A powered glove bends each finger by pushing a 2 mm rod through a row of these links over the knuckle. Put x = 0 at the link's rear joint plane and z upward, away from the finger. Pitch is 10.5 mm, and the rod runs at z = 10.8. The piece behind enters with a tongue 8 long and 6 wide, up to z = 12.8, with round hooks of R 1.8 at x = 5.3 (joint closed), z = 1.3, 9.2 across. The piece ahead takes the same tongue. Each hinge slides 0.5 mm and must stop at 22°. Below lies a silicone strip: floor at z = -0.5, rims 16.1 apart, each with a pocket 1.8 deep, 3.4 long and 1 high at x = 8.4. Every grip pulls the row with 132 N, a stall with 150 N, 164,000 times in three years. We need 2,100 a year.

Seats, hooks and a covered rod bore in one small piece mean undercuts from several sides, so the link is sintered in PA12.

It is 16 mm wide with a round top at 14. In its rear, two seats 0.4 mm deep take the hooks of the piece behind. The overlap is 1.3 mm a side, so a grip bears with 132 / (2 x 1.3 x 2.26) = 22 MPa. That is high for so many cycles, and I want it tested. The cheeks beside the hooks are 3.2 mm thick.

A rib over each hook reaches 7.5 mm up and meets the next lip at 22°; that long lever keeps the stop's force down. The tongue also roofs the open gap and guides the rod in a 2.4 mm bore. The link drops on at 12° of tilt, so it can't unhook when straight. Wings fill the strip's pockets, each with a 1 mm eye for adhesive.

The part in CadQuery (millimetres):

```python
"""Knuckle link."""

import math
import cadquery as cq

HALF, TOP, PITCH, TILT, SLACK, LIP, CHEEK = 8, 14, 10.5, 22, 0.5, 3, 3.2
HOOK, AXIS, RIB, CHIN, ENTRY, NOSE, EDGE = 1.3, 1.3, 7.5, 2.2, 12, 8, 1.3
PLAY = 0.3
BUTT = 0.1
SOLE = -0.5
HOOD, ROOF_WALL, ROOF_TIP = 0.9, 0.8, 0.4  # wall over the tongue; the tongue's wall over the rod
HOOK_R, HOOK_SEAT, HOOK_TIP, HOOK_PLAY = 1.8, 0.4, 0.3, 0.2  # radius, depth of the seat, full width past the centre, play to the cheek
RIB_CAP, HEEL = 0.8, 0.5  # the rib's ridge, over its stop face; the chamfer on a link's heel, which swings past the link behind it
ROD_BORE = 2.4
WING_L, WING_T, WING_OUT, WING_EYE, WING_AT = 3.4, 1, 1.8, 1, 2.1  # WING_AT: behind a link's front face

ROD_Z = TOP - HOOD - PLAY - ROOF_WALL - ROD_BORE / 2
SEAT_X = LIP + HOOK_R
ROD_ARM = ROD_Z - AXIS
NECK = HALF - CHEEK - HOOK_PLAY - HOOK - PLAY  # half the tongue's width


def tan(degrees):
    return math.tan(math.radians(degrees))


def arch(half, top, foot, start, length):
    """Upright sides under a round top."""
    return (
        cq.Workplane("YZ", origin=(start, 0, 0))
        .moveTo(-half, top - half)
        .lineTo(-half, foot)
        .lineTo(half, foot)
        .lineTo(half, top - half)
        .threePointArc((0, top), (-half, top - half))
        .close()
        .extrude(length)
    )


def hook_plan(z, ahead, room=False):
    """The tongue, or the room for it, seen from above at a height: it tapers ahead of the hooks."""
    hook_x = SEAT_X + SLACK + ahead + BUTT * room
    wide = NECK + PLAY + HOOK + HOOK_PLAY * room
    side = [(-1, wide), (hook_x + HOOK_TIP, wide), (hook_x + CHIN, NECK + PLAY * room)]
    points = [(x, -y) for x, y in side] + side[::-1]
    return cq.Wire.makePolygon([cq.Vector(x, y, z) for x, y in points], close=True)


def prow(room=False):
    """The taper leans forward by the tilt at which a link drops over it. That leaves a thick wall ahead of the seats, and a thick rib above them."""
    heights = (SOLE - 1, AXIS, TOP) if room else (SOLE - 1, TOP)
    leans = [(z - AXIS) * tan(ENTRY) for z in heights]
    plans = [hook_plan(z, max(lean, 0) if room else lean, room) for z, lean in zip(heights, leans)]
    return cq.Workplane(obj=cq.Solid.makeLoft(plans, True))


def stop_face():
    """The foot and the top of the lip's face over the seat, from the hooks' axis. It leans back by what a link tilts past its entry."""
    x, y = HOOK_SEAT - HOOK_R, math.sqrt(HOOK_R ** 2 - (HOOK_R - HOOK_SEAT) ** 2)
    return (x, y), (x - (RIB - y) * tan(TILT - ENTRY), RIB)


def rib_face():
    """The same on the tongue, which meets it at full tilt."""
    c, s = math.cos(math.radians(TILT)), math.sin(math.radians(TILT))
    return [((x + BUTT / 2) * c + y * s, y * c - (x + BUTT / 2) * s) for x, y in stop_face()]


def pocket():
    """What a link's rear leaves free for the tongue of the link behind it, with a round seat for each hook. It is open below, where they go in."""
    (foot, top), crest = stop_face(), rib_face()[1]
    sole, end, ceiling = SOLE - 1 - AXIS, NOSE + BUTT - SEAT_X, crest[1] + RIB_CAP + PLAY
    wide = HALF - CHEEK
    profile = (
        cq.Sketch()
        .polygon([(foot[0], sole), (end, sole), (end, ceiling), (top[0], ceiling), top, foot, (foot[0], sole)])
        .push([(BUTT / 2, 0)])
        .circle(HOOK_R + BUTT / 2)
    )
    heel = cq.Workplane("XZ", origin=(0, HALF, SOLE)).polygon(4, 2 * HEEL).extrude(2 * HALF)
    return (
        cq.Workplane("XZ", origin=(SEAT_X, wide, AXIS))
        .placeSketch(profile)
        .extrude(2 * wide)
        .union(arch(NECK + PLAY, TOP - HOOD, SOLE - 1, -1, NOSE + BUTT + 1))
        .intersect(prow(room=True))
        .union(heel)
    )


def rod_way():
    """Through a tongue. Its floor falls away no faster than the rod bends at full tilt."""
    floor = (PITCH + SLACK) / math.radians(TILT) + ROD_ARM - ROD_BORE / 2
    bend = (
        cq.Workplane("XZ", origin=(0, HALF / 2, ROD_Z - ROD_BORE / 2 - BUTT / 2 - floor))
        .circle(floor)
        .extrude(HALF)
    )
    return arch(ROD_BORE / 2, ROD_Z + ROD_BORE / 2, AXIS, 0, PITCH).cut(bend)


def tongue():
    """The projection on a link's front face: it covers the gap and guides the pushed rod across it. The rib over each hook meets the next link's lip at full tilt."""
    root, hook_x = BUTT + 0.4, SEAT_X + SLACK
    (foot, crest), end = rib_face(), NOSE - hook_x
    wide = NECK + PLAY + HOOK
    roof = (
        arch(NECK, TOP - HOOD - PLAY, SOLE, -root, NOSE + root)
        .faces(">X")
        .edges("not <Z")
        .chamfer(ROOF_TIP)
    )
    ridge = (crest[0] + RIB_CAP, crest[1] + RIB_CAP)
    profile = (
        cq.Sketch()
        .circle(HOOK_R)
        .polygon([(0, -HOOK_R), (end, -HOOK_R), (end, crest[1]), ridge, crest, foot, (0, 0), (0, -HOOK_R)])
    )
    return (
        cq.Workplane("XZ", origin=(hook_x, wide, AXIS))
        .placeSketch(profile)
        .extrude(2 * wide)
        .union(roof)
        .intersect(prow())
        .cut(rod_way())
    )


def wings():
    """A pair of anchors, which lie in the rims of the silicone; silicone adhesive is worked through their eyes."""
    middle, eye = HALF + (WING_OUT - 1) / 2, HALF + WING_EYE / 2 + 0.1
    return (
        cq.Workplane("XY", origin=(PITCH - WING_AT, 0, SOLE))
        .pushPoints([(0, middle), (0, -middle)])
        .rect(WING_L, WING_OUT + 1)
        .pushPoints([(0, eye), (0, -eye)])
        .circle(WING_EYE / 2)
        .extrude(WING_T)
    )


def link_body():
    return (
        arch(HALF, TOP, SOLE, 0, PITCH - BUTT)
        .faces(">X")
        .edges("not <Z")
        .fillet(EDGE)
        .faces("<X")
        .edges("not <Z")
        .fillet(HOOD / 2)
        .union(wings())
        .cut(pocket())
    )


def make_knuckle_link():
    rod_bore = cq.Workplane("YZ", origin=(0, 0, ROD_Z)).circle(ROD_BORE / 2).extrude(PITCH + BUTT)
    return link_body().union(tongue().translate((PITCH, 0, 0))).cut(rod_bore)


result = make_knuckle_link()
```
